- An undriven, steered wheel turns on this part, which also carries the brake's disc.
- Positions run inboard from the tyre's middle.
- Axle: fixed, 25 mm, with two 25 × 52 × 15 mm ball bearings. Its nut seats at −16 mm and its shoulder at +34 mm.
- Wheel: bears at +2.7 mm, with a 66 mm centre hole and four M8 screws on a 110 mm circle.
- Brake disc: from +24 to +31 mm, with a 62.2 mm square hole whose corners are cut to 78.2 mm across. It must be free to slide.
- Brake body: starts at +20 mm, with an 82 mm bore.
- Loads: 2 kN radial at the tyre, 40 N m braking.
- Outdoors. 200 a year.

Nearly every face here is round and must run true to the bearings. I turn the hub from 6061-T6, working from both ends, and mill only the square.

The bearings go to the two ends of the space on the axle, with centres 35 mm apart and the tyre's middle between them. The wheel's load turns relative to the outer rings, which would creep in a loose seat. So the seats are 51.98 mm, for a press fit, and each ends at a 46 mm shoulder.

The wheel flange is 132 mm across and 14.3 mm thick. That gives the M8 screws 1.8 diameters of thread in aluminium and leaves 3 mm to the brake. Outboard, a 64 mm barrel passes through the wheel with 1 mm all round.

The 62 mm square slides in the disc and still leaves 5 mm of wall over the inner bearing.

CAD program (FreeCAD, mm):

```python
"""Front hub."""

import math
import FreeCAD as App
import Part
from FreeCAD import Vector


def sin(degrees):
    return math.sin(math.radians(degrees))


def cos(degrees):
    return math.cos(math.radians(degrees))


def ring(d, count, start=0):
    """Points on a bolt circle."""
    return [(d / 2 * cos(start + 360 * k / count), d / 2 * sin(start + 360 * k / count)) for k in range(count)]


RIM_T = 2.66
WHEEL_PCD = 110
HUB_D = 132
WHEEL_BEARING = (25, 52, 15)
CARRIER_D = 64
NUT_ROOM = 46
HUB_BEARING_Z, HUB_FLANGE_Z, HUB_SQUARE, HUB_CORNER_D = (-16, 19), 17, 62, 78  # front hub
HUB_Z, HUB_SEAT = (HUB_BEARING_Z[0], HUB_BEARING_Z[1] + WHEEL_BEARING[2]), WHEEL_BEARING[1] - 0.02  # N7


def disc(d, z0, z1, at=(0, 0)):
    """A round step or bore between two heights."""
    return Part.makeCylinder(d / 2, abs(z1 - z0), Vector(at[0], at[1], min(z0, z1)))


def break_rims(shape, size, *rims):
    """Chamfers the circles given as (diameter, height)."""
    circles = [e for e in shape.Edges if isinstance(e.Curve, Part.Circle)]
    edges = [e for e in circles if any(abs(2 * e.Curve.Radius - d) < 1e-3 and abs(e.Curve.Center.z - z) < 1e-3 for d, z in rims)]
    return shape.makeChamfer(size, edges)


def hub_square(play, z0, z1):
    """The square on the front hub that turns the brake's disc."""
    side = HUB_SQUARE + play
    square = Part.makeBox(side, side, z1 - z0, Vector(-side / 2, -side / 2, z0))
    return square.common(disc(HUB_CORNER_D + play, z0, z1))


low, high = HUB_Z
hub = disc(CARRIER_D, low, RIM_T)
hub = hub.fuse(disc(HUB_D, RIM_T, HUB_FLANGE_Z))
hub = hub.fuse(hub_square(0, HUB_FLANGE_Z, high)).removeSplitter()
hub = hub.cut(disc(NUT_ROOM, low, high))
for z in HUB_BEARING_Z:
    hub = hub.cut(disc(HUB_SEAT, z, z + WHEEL_BEARING[2]))
hub = break_rims(hub, 0.5, (CARRIER_D, low), (HUB_SEAT, low), (HUB_SEAT, high))
for point in ring(WHEEL_PCD, 4):
    hub = hub.cut(disc(8, RIM_T, HUB_FLANGE_Z, point))

result = hub
Part.show(result)
```
